Wires and fingers must be kept off a turning crank inside a mannequin's chest. The crank sits on a flat steel plate, which is your datum, along with the motor axis square to it. The moving parts sweep a circle of 42 mm radius round that axis and reach 62 mm above the plate. A connecting rod leaves this circle toward a shaft 155 mm away and swings from side to side as it goes, so that end has to stay free.

The plate has four M4 threads: two 46 mm from the axis on the far side from the shaft, at ±46 mm, and two 45 mm toward the shaft, at ±65 mm. Fitters want to watch the crank with the cover on. It carries no load beyond a hand or a loose cable. 400 a year.

To watch the crank, the cover has to be clear, and 400 a year doesn't pay for an injection mould. So it is vacuum-formed from 2.5 mm PETG sheet over a simple hump, which leaves a wall of about 1.5 mm.

Inside, the hump has a radius of 56 mm at the foot and is 72 mm deep. That clears the moving parts by 10 mm above and, even with the walls leaning in by 3 degrees of draft, by about 11 mm at the sides. The top edge is rounded by 10 mm so that the sheet doesn't thin at a sharp corner.

A flat flange runs out to a 72 mm radius and takes the four screws in 4.5 mm holes. The hump is formed longer than needed and cut off square, 66 mm from the axis. The open end lets the rod out. It also lets a finger in, so the chest must stay closed while the crank runs. Inside a wholly opaque chest, the clear cover would show fitters the crank only at a standstill. So the designer of the hatch over the 140 x 210 mm opening in the mannequin's back is asked to make it of clear PETG instead of ABS, in the same shape and still 2 mm thick. Fitters then lift the vest and jacket, leave the hatch screwed on, and watch the crank turn through hatch and cover.

CAD program (build123d, mm):

```python
"""Crank guard."""

from build123d import *

UNDER_TOP = (Align.CENTER, Align.CENTER, Align.MAX)
DRAFT, SKIRT = 3, 8  # the hump's walls lean in by DRAFT degrees; the plate under it is SKIRT thick
CLEAR = {3: 3.4, 4: 4.5, 5: 5.5, 6: 6.6, 8: 9}
GUARD_R, GUARD_H, GUARD_L, GUARD_WALL, GUARD_RIM, GUARD_ROUND, GUARD_ROOT = 56, 72, 66, 1.5, 72, 10, 4
GUARD_PLATE = (232, 198)
GUARD_SCREWS = [(x, side * y) for x, y in ((-46, 46), (45, 65)) for side in (-1, 1)]


def guard_outline(radius, length):
    with BuildSketch() as sketch:
        SlotCenterPoint((length, 0), (0, 0), 2 * radius)
        split(bisect_by=Plane.YZ.offset(length), keep=Keep.BOTTOM)
    return sketch.sketch


def guard_form(wall):
    """The guard's tool, or with a wall its outside: a drafted hump on a plate."""
    with BuildPart() as part:
        with BuildSketch(Plane.XY.offset(wall)):
            SlotCenterPoint((GUARD_L * 0.6, 0), (0, 0), 2 * (GUARD_R + wall))
        extrude(amount=GUARD_H, taper=DRAFT)
        fillet(part.edges().group_by(Axis.Z)[-1], GUARD_ROUND + wall)
        with Locations((GUARD_L * 0.6, 0, wall)):
            Box(*GUARD_PLATE, SKIRT, align=UNDER_TOP)
        fillet(part.faces().filter_by(Plane.XY).sort_by(Axis.Z)[1].inner_wires()[0].edges(), GUARD_ROOT - wall)
    return part.part


outside, inside, trim = guard_form(GUARD_WALL), guard_form(0), guard_outline(GUARD_RIM, GUARD_L)
with BuildPart() as part:
    add(outside)
    add(inside, mode=Mode.SUBTRACT)
    extrude(trim, 2 * GUARD_H, dir=(0, 0, 1), mode=Mode.INTERSECT)
    with Locations(*GUARD_SCREWS):
        Hole(CLEAR[4] / 2)

result = part.part
```
